A welding robot carries its wire spool on its side, and the spool needs a cover against dust and spatter that the operator takes off at every change, by hand.

Zero is the end face of the spindle, which is 50 mm across and has an M10 thread for a star knob. Behind it, the spool runs from 4.4 to 107 mm and is 300 across. A fixed pan covers the back of the spool; its rim is 324 across and lies 80 mm behind the zero. Close the room between the two, but don't press on the pan.

The wire comes off the spool at a tangent and leaves aslant through the side, 64 mm behind the zero. It wanders as the spool unwinds, so give it at least 15 mm of opening. The lid gets dropped and knocked. We build 500 robots a year.

A light, tough shell of this size at 500 a year suits ABS sheet, thermoformed over a simple raised tool. The wall is drawn 2.6 mm thick. Forming stretches the sheet from the 824 cm² of the rim's circle to the dish's 1,546, or 1.9 times, so it starts 5 mm thick to leave 2.6 on average: more on the face, less toward the rim.

The lid is a dish 324 mm across its rim, to match the pan, and 82 deep. Seated on the spindle's end, its rim reaches back 79.4 mm and stops about half a millimetre short of the pan, so the knob clamps it on the spindle alone. An 11 mm hole in the middle passes the M10 stud.

The wall leans 0.06 mm per millimetre of depth, so the dish comes off its tool. The corner is rounded to 14 mm outside, which keeps the sheet from thinning sharply there and still clears the spool's edge by about 2 mm.

The wire leaves by an 18 mm hole in the side wall, centred 67 mm from the outer face. That leaves 6 mm of sheet to the rim, which stays whole.

The hole is too small for a wire that passes aslant. Off a full spool the wire runs 150 mm from the axis and meets the side, 161 mm from the axis there, at 69° from square. Seen along the wire, the hole opens only 18 × cos 69° − 2.6 × sin 69° = 4 mm, not 15. It must become a slot 18 mm wide and 50 long round the side, which opens 50 × cos 69° − 2.6 × sin 69° = 15.5 mm; as the spool empties, the wire passes squarer and has more. The 6 mm strip at the rim then runs along the whole slot and could crack in a fall, so drop a few slotted lids before changing over.

The model, in CadQuery:

```python
"""Spool lid. z = 0 is its outer face and +z runs back toward the pan; the spindle's end face lies at z = 2.6."""

import math
import cadquery as cq


def polar(radius, degrees):
    return radius * math.cos(math.radians(degrees)), radius * math.sin(math.radians(degrees))


BRACKET_Y, BRACKET_T = 205, 6
SPOOL_D = 324
PAN_DEPTH = 40
LID_DEPTH = 82
LID_WALL = 2.6
PAN_GAP = 2
WIRE_Y = 268
WIRE_ANGLE = 148


def dish(depth, wall=0):
    """The outside of a formed dish that opens toward +z, or what lies a wall inside it."""
    r, draft = SPOOL_D / 2 - wall, 0.06
    return (
        cq.Workplane("XZ")
        .polyline([(0, wall), (r - draft * (depth - wall), wall), (r, depth), (0, depth)])
        .close()
        .revolve(360, (0, 0, 0), (0, 1, 0))
        .edges("<Z")
        .fillet(14 - wall)
    )


spindle_hole = cq.Workplane("XY").circle(11 / 2).extrude(LID_WALL)

wire_z = BRACKET_Y + BRACKET_T + PAN_GAP + PAN_DEPTH + LID_DEPTH - WIRE_Y
wire_plane = cq.Plane(
    origin=(*polar(SPOOL_D / 2, WIRE_ANGLE), wire_z),
    xDir=(0, 0, 1),
    normal=(*polar(1, WIRE_ANGLE), 0),
)
wire_hole = cq.Workplane(wire_plane).circle(18 / 2).extrude(-6)

result = (
    dish(LID_DEPTH)
    .cut(dish(LID_DEPTH, LID_WALL))
    .cut(spindle_hole)
    .cut(wire_hole)
)
```
